Each wrist-type drive in the robot has a strain wave unit whose output is bolted to the part it turns. Machining errors add up to ±0.1 mm along that axis, and the fitter has to take them out. On the roll drive the distance sets the play of a mitre gear pair of 20° pressure angle, which we want at 0.04 mm. On the bend and twist drives it sets the wrist's width over its two units, which has to slide into the fork with 0.04 mm of play a side. The twist drive has a mitre gear too, but a bearing in the wrist holds that gear along its axis, so this distance doesn't set its play.

The two faces stand nominally 0.3 mm apart inside a bore of 36. Six M5 screws pass through on a 26 circle, and two 4 mm pins on a 28 circle, midway between screws, 180° apart. The turned gears have a 16 mm hole in the middle. The pins carry the 69 N m peak, so whatever goes in between only sees the screws' pressure. It sits in grease for life. Three per robot, so 9,000 fitted a year.

What the fitter needs is a choice of thicknesses, not a clever shape. I grade the piece from 0.2 to 0.4 mm in steps of 0.02. On the roll drive one step moves the gear so that its play changes by about 2 × 0.02 × tan 20° × sin 45° = 0.010 mm, fine enough to hit 0.04. On the other two the nearest size puts the unit's face within 0.01 mm of its place, a quarter of the play in the fork.

It's cut by laser from stainless foil, which comes rolled to even thickness and won't rust between the faces. Each size only needs another foil and the same cutting path.

The disc is 35.6 across, so it drops into the 36 bore without jamming, and has a 16 mm hole like the gears. Screw holes are 5.5 and pin holes 4.3, which keeps the foil clear of the pins' load. The narrowest strip left, between pin hole and rim, is about 1.6 mm.

The part in OpenSCAD (millimetres):

```openscad
// Shim.

$fn = 96;

CLEAR_5 = 5.5;
SHIM_T = 0.3;  // graded from 0.2 to 0.4 in steps of 0.02: the shims set the mesh of the mitre gears and the wrist's width
OUTPUT_D = 36;
OUTPUT_CIRCLE = 26;
OUTPUT_DOWEL = 4;  // two pins between the screws carry the peak torque without any friction
OUTPUT_DOWEL_CIRCLE = 28;
DRIVE_GEAR_BORE = 16;

// Children evenly spaced on a bolt circle.
module ring(circle, count, first = 0) {
    for (k = [0 : count - 1])
        rotate(first + 360 * k / count)
            translate([circle / 2, 0])
                children();
}

linear_extrude(SHIM_T)
    difference() {
        circle(d = OUTPUT_D - 0.4);
        circle(d = DRIVE_GEAR_BORE);
        ring(OUTPUT_CIRCLE, 6) circle(d = CLEAR_5);
        ring(OUTPUT_DOWEL_CIRCLE, 2, 30) circle(d = OUTPUT_DOWEL + 0.3);
    }
```
